The end wall of a cold frame must rise from the low rear wall to the high front wall. This part closes the triangle on the left, on top of the level end planks.

Measure from the outer rear face of the box, and up from the top of the end planks:

- The walls are 15 mm thick, in courses of 70 mm.
- The front wall's plank stands across its front end, from 385 mm on.
- The shut lid's underside runs from 2.4 mm up at the rear to 69.5 mm up at 385 mm. The lid must not land on this part.
- The front corner post has a pilot at 364 mm, 37.5 mm up, for a 3.5 mm countersunk screw from outside.
- Two upright battens, 40 mm wide and 10 mm thick, lie against the inner face, centred at 83 and 317 mm. They are stapled to this part and to the end planks below, and hold it down on them.
- A 4.2 mm screw comes from inside at 317 mm, 33 mm up, and reaches 11.9 mm in. A lid prop turns on it, with a load of about 9 N.

It stands in rain and sun. Yearly need: 3,000.

The closed triangle is 385 mm long and never higher than 70, so it comes out of the same kind of 70 x 15 mm pine board as a level course, with the grain along its length. It is crosscut, then tapered on the router.

I set the top edge 0.4 mm below the lid's line, which keeps the gap small without letting the lid rest here. That gives 69.1 mm at the front and 2.0 mm at the rear: a blunt tip instead of a feather edge that would break off.

The screw to the post gets a 4 mm hole with a 7 mm countersink, 21 mm from the front end. For the prop's screw I drill a 3 mm pilot from inside, 12.5 mm deep. It takes the full 11.9 mm and leaves 2.5 mm of wood, so nothing shows outside. The board is still 57 mm high there, with 23 mm of wood above the hole.

The model, in CadQuery:

```python
"""Left wedge.

x = 0 is the middle of the box's depth, 200 mm from its outer rear face, and x grows toward the front.
y = 0 is the outer face, and z = 0 the top of the end planks.
"""

from math import asin, atan2, degrees, hypot, radians, tan
import cadquery as cq

DEPTH = 400
PLANK_H, PLANK_T, PLANK_R = 70, 15, 3
FOOT_H = 20
REAR_TOP, FRONT_TOP = FOOT_H + 2 * PLANK_H, FOOT_H + 3 * PLANK_H
SCREW_IN = 36  # wall screws, from the box's corner
STAGGER = 2.5  # one above and one below the plank's middle, so that they pass each other in the post
BATTEN_Y = 117
WEDGE_GAP = 0.4  # the shut lid lies on the front plank, just clear of the wedges
HINGE_RISE = 2
KNUCKLE_R = 2.5
PIVOT_Z = 193
WALL_HOLE = (4, PLANK_T)
WALL_SINK = 7
PLANK_PILOT = (3, 12.5)


def swing(run, rise, clear):
    """Angle of a line from a pivot that passes so far to the left of a point."""
    return degrees(atan2(rise, run) + asin(clear / hypot(run, rise)))


AXIS_Y, AXIS_Z = DEPTH / 2 + KNUCKLE_R, REAR_TOP + HINGE_RISE
SLOPE = swing(AXIS_Y + DEPTH / 2 - PLANK_T + PLANK_R, FRONT_TOP - PLANK_R - AXIS_Z, PLANK_R)


def rim(y):
    """Height of the wedges' top line."""
    return AXIS_Z + (AXIS_Y - y) * tan(radians(SLOPE)) - WEDGE_GAP


def wedge_top(side):
    """The two ends of a wedge's top edge; side is -1 on the left, where it stands behind the front plank."""
    ends = -DEPTH / 2, DEPTH / 2 - PLANK_T
    return [(x, rim(side * x) - REAR_TOP) for x in ends]


def wedge_hole(side):
    return side * (SCREW_IN - DEPTH / 2), PLANK_H / 2 - side * STAGGER


WEDGE_PIVOT_HOLE = (PIVOT_Z - REAR_TOP, BATTEN_Y)  # z, x


def make_wedge(side):
    start, end = wedge_top(side)
    profile = (
        cq.Workplane("XZ")
        .polyline([(start[0], 0), (end[0], 0), end, start])
        .close()
        .extrude(-PLANK_T)
    )
    return (
        cq.Workplane("XY", origin=(start[0], 0, 0))
        .box(DEPTH - PLANK_T, PLANK_T, PLANK_H, centered=False)
        .edges("|X")
        .fillet(PLANK_R)
        .intersect(profile)
        .copyWorkplane(cq.Workplane("XZ"))
        .pushPoints([wedge_hole(side)])
        .cskHole(WALL_HOLE[0], WALL_SINK, 90)
    )


blank = make_wedge(-1)
size = PLANK_PILOT

result = (
    blank.copyWorkplane(cq.Workplane("ZX", origin=(0, PLANK_T, 0)))
    .pushPoints([WEDGE_PIVOT_HOLE])
    .hole(size[0], size[1])
)
```
